Bracket for the right side of a toy's body; it carries one end of a crossbar on which the arms slide. A child snaps it on without tools. Datum: crankshaft axis; x aft, y up, depth outward from the body's middle.

- Two split pegs at (28.1, 0) and (42.8, 0): 4.9 × 4.8 mm, barbs 5.9 mm across facing fore and aft, undersides at depth 18.0, tips at 20.0.
- A steadying stub, 8.8 wide and 3.8 high, at (0, -23.4), reaching depth 20.4.
- Crossbar's seat at (0, -41.7): 10.3 mm round with flats 7.6 apart above and below, depth 17.0 to 22.5. It must not turn. The bar runs on to depth 34.0, nowhere larger across, and the bracket goes on over that end.
- Body side at depth 12, bulging to 16.5 low down.
- A crank sweeps a 17.5 mm radius about the datum at depth 17.2 to 22. An arm slides on the crossbar from depth 22.6.

The crossbar pushes with up to 3 N. 100,000 a year.

The bracket has to reach from the pegs to a point under the crank without entering its sweep. So a pad over the pegs leads into a strut, 6 mm wide, that runs down and then forward at y -23.3. Its upper edge stays about 2.8 mm outside the 17.5 mm circle.

It is ABS, injection moulded, and hollow from behind so that most walls stay near 1.1 to 1.5 mm. It is thicker where the strut leaves the pad, 2.3 mm, and in the ring, 2.9 mm below the bar's flats and 3.3 mm above them. The ring therefore cools last and may sink a little there.

Two sleeves in the pad fit the pegs with 0.1 mm of play a side. Their catch faces are at depth 17.9, 0.1 mm under the barbs, so the barbs spring home in open 7.4 mm recesses.

Where strut and link meet, a hollow knuckle drops over the stub, so the body takes load there as well as at the pegs. Below it, 3 N × 18.3 mm on the 7.9 mm wide link gives only about 2 MPa.

The ring at the foot has a flatted hole, 10.5 by 7.8 mm, which keys the bar. It ends at depth 22.4, 0.2 mm short of the arm.

CAD program (CadQuery, mm):

```python
"""Right bracket, about the crankshaft's axis: x aft, y up.

It is drawn as the left one, with z as the depth, then mirrored; in the result, z is minus the depth.
"""

import math
import cadquery as cq

WALL = 1.5
RIB = 1.2
DRAFT = 1  # degrees, on faces that show
FINE_DRAFT = 0.6  # degrees, on ribs, bores and fits
PLAY = 0.1  # a side, between mouldings
LATCH = 0.1  # under a barb; each snapped piece can be pushed a little further, so that the barb springs home
PEGS = [(28.1, 0), (42.8, 0)]
PEG_W = 4.9
PEG_HEAD = 5.9
PEG_FLATS = 4.8
PEG_BARB = 18
PAD_H, PAD_Z, PAD_RECESS = 15, (12.1, 20.4), 7.4
STRUT_W, STRUT_Z, STRUT_BENDS, STRUT_R = 6, (17, 19.7), [(35.4, -14.2), (26.7, -23.3)], 7
KNUCKLE_D, KNUCKLE_Z, LINK_W, LINK_Z, RING_D, RING_Z = 11.8, 21.7, 7.9, 21, 13.6, 22.4
BAR_Y = -41.7
BAR_HEAD = 10.3
BAR_FLATS = 7.6


def level(z, x=0, y=0):
    return cq.Workplane("XY", origin=(x, y, z))


def upright(z, y):
    """A workplane at depth z whose local x points up."""
    return cq.Workplane(cq.Plane(origin=(0, y, z), xDir=(0, 1, 0), normal=(0, 0, 1)))


def oval(z, width):
    """A slot between the two pegs' centres."""
    (x0, y0), (x1, _) = PEGS
    return level(z, (x0 + x1) / 2, y0).slot2D(x1 - x0 + width, width)


def lead_in(d, start, end, chamfer=0.3):
    """A bore along z, d across at its end, that widens by the draft to a chamfered mouth."""
    mouth = d / 2 + (end - start) * math.tan(math.radians(FINE_DRAFT))
    return (
        cq.Workplane("XZ")
        .polyline([(0, start), (mouth + chamfer, start), (mouth, start + chamfer), (d / 2, end), (0, end)])
        .close()
        .revolve(360, (0, 0), (0, 1))
    )


def strut_outline(z, inner, outer, by=0):
    """A band along the strut, between two offsets from its centreline; positive is inside the bends."""
    (x0, y0), (x1, y1) = STRUT_BENDS
    turn = math.atan2(x0 - x1, y0 - y1)
    cos, sin = math.cos(turn), math.sin(turn)
    # Centres of the two bends
    ax, ay = x0 - STRUT_R, y0 + STRUT_R * math.tan(turn / 2)
    bx, by_ = x1 - STRUT_R * math.tan(math.pi / 4 - turn / 2), y1 + STRUT_R

    def side(offset):
        r = STRUT_R - offset
        return [
            (ax + r, 1 - PAD_H / 2 - 2 * by),
            (ax + r, ay),
            (ax + r * cos, ay - r * sin),
            (bx + r * cos, by_ - r * sin),
            (bx, by_ - r),
            (KNUCKLE_D / 2 - 1.1 + 1.5 * by, by_ - r),
        ]

    a, b = side(inner), side(outer)[::-1]
    return (
        level(z)
        .moveTo(*a[0])
        .lineTo(*a[1])
        .tangentArcPoint(a[2], relative=False)
        .lineTo(*a[3])
        .tangentArcPoint(a[4], relative=False)
        .lineTo(*a[5])
        .lineTo(*b[0])
        .lineTo(*b[1])
        .tangentArcPoint(b[2], relative=False)
        .lineTo(*b[3])
        .tangentArcPoint(b[4], relative=False)
        .lineTo(*b[5])
        .close()
    )


def knuckle(start, end, taper, by=0):
    """A disc with a flat on top."""
    plane = upright(start, STRUT_BENDS[1][1])
    top = STRUT_W / 2 + 0.1 - by
    flat = plane.center(top - 10, 0).rect(20, 20).extrude(end - start, taper=taper)
    return upright(start, STRUT_BENDS[1][1]).circle(KNUCKLE_D / 2 - by).extrude(end - start, taper=taper).intersect(flat)


def link(z, by=0):
    y0 = BAR_Y + RING_D / 2 - 2 + 2 * by
    y1 = STRUT_BENDS[1][1] - KNUCKLE_D / 2 + 2 - 2 * by
    return level(z, 0, (y0 + y1) / 2).rect(LINK_W - 2 * by, y1 - y0)


def bar_bore(start, end):
    flats = upright(start, BAR_Y).rect(BAR_FLATS + 2 * PLAY, 2 * BAR_HEAD).extrude(end - start, taper=-FINE_DRAFT)
    return upright(start, BAR_Y).circle(BAR_HEAD / 2 + PLAY).extrude(end - start, taper=-FINE_DRAFT).intersect(flats)


def peg_bore(at, start, end):
    flats = (
        level(start, *at)
        .rect(PEG_W + 2 * PLAY, PEG_FLATS + 2 * PLAY)
        .extrude(end - start, taper=-FINE_DRAFT)
    )
    return level(start, *at).circle(PEG_HEAD / 2 + PLAY).extrude(end - start, taper=-FINE_DRAFT).intersect(flats)


def make_left_bracket():
    (foot, face), back = PAD_Z, STRUT_Z[0]
    pad = oval(back, PAD_H).extrude(face - back, taper=DRAFT).faces(">Z").edges().fillet(0.7)
    skirt = oval(back, PAD_H).extrude(foot - back, taper=FINE_DRAFT)
    strut = (
        strut_outline(back, STRUT_W / 2, -STRUT_W / 2)
        .extrude(STRUT_Z[1] - back, taper=DRAFT)
        .faces(">Z")
        .edges()
        .fillet(0.8)
    )
    ring = (
        level(back, 0, BAR_Y)
        .circle(RING_D / 2)
        .extrude(RING_Z - back, taper=DRAFT)
        .faces(">Z")
        .edges()
        .fillet(0.3)
    )
    bracket = (
        pad.union(skirt)
        .union(strut)
        .union(knuckle(back, KNUCKLE_Z, DRAFT).faces(">Z").edges().fillet(0.4))
        .union(link(back).extrude(LINK_Z - back, taper=DRAFT).faces(">Z").edges().fillet(0.4))
        .union(ring)
    )

    # Hollow from behind
    bracket = bracket.cut(oval(foot, PAD_H - 2 * RIB - 0.1).extrude(face - WALL - foot, taper=FINE_DRAFT))
    channel = STRUT_W / 2 - RIB
    for inner, outer in [(channel, 0.5), (-0.5, -channel)]:
        bracket = bracket.cut(strut_outline(back, inner, outer, 1).extrude(STRUT_Z[1] - RIB - back))
    bracket = (
        bracket.cut(knuckle(back, KNUCKLE_Z - RIB, FINE_DRAFT, 1.1))
        .cut(link(back, RIB).extrude(LINK_Z - RIB - back))
        .cut(bar_bore(back, RING_Z))
    )

    # A stepped sleeve for each peg
    for at in PEGS:
        top = face - 1
        step = PEG_BARB - LATCH - RIB
        bracket = (
            bracket.union(level(top, *at).circle((PAD_RECESS + 2.1) / 2).extrude(step - top, taper=DRAFT))
            .union(level(top, *at).circle((PEG_HEAD + 2.5) / 2).extrude(foot - top, taper=DRAFT))
            .cut(peg_bore(at, PEG_BARB, foot))
            .cut(lead_in(PEG_W, foot, foot + 1, 0.7).translate((*at, 0)))
            .cut(level(face, *at).circle(PAD_RECESS / 2).extrude(PEG_BARB - LATCH - face))
        )
    return bracket


result = make_left_bracket().mirror("XY")
```
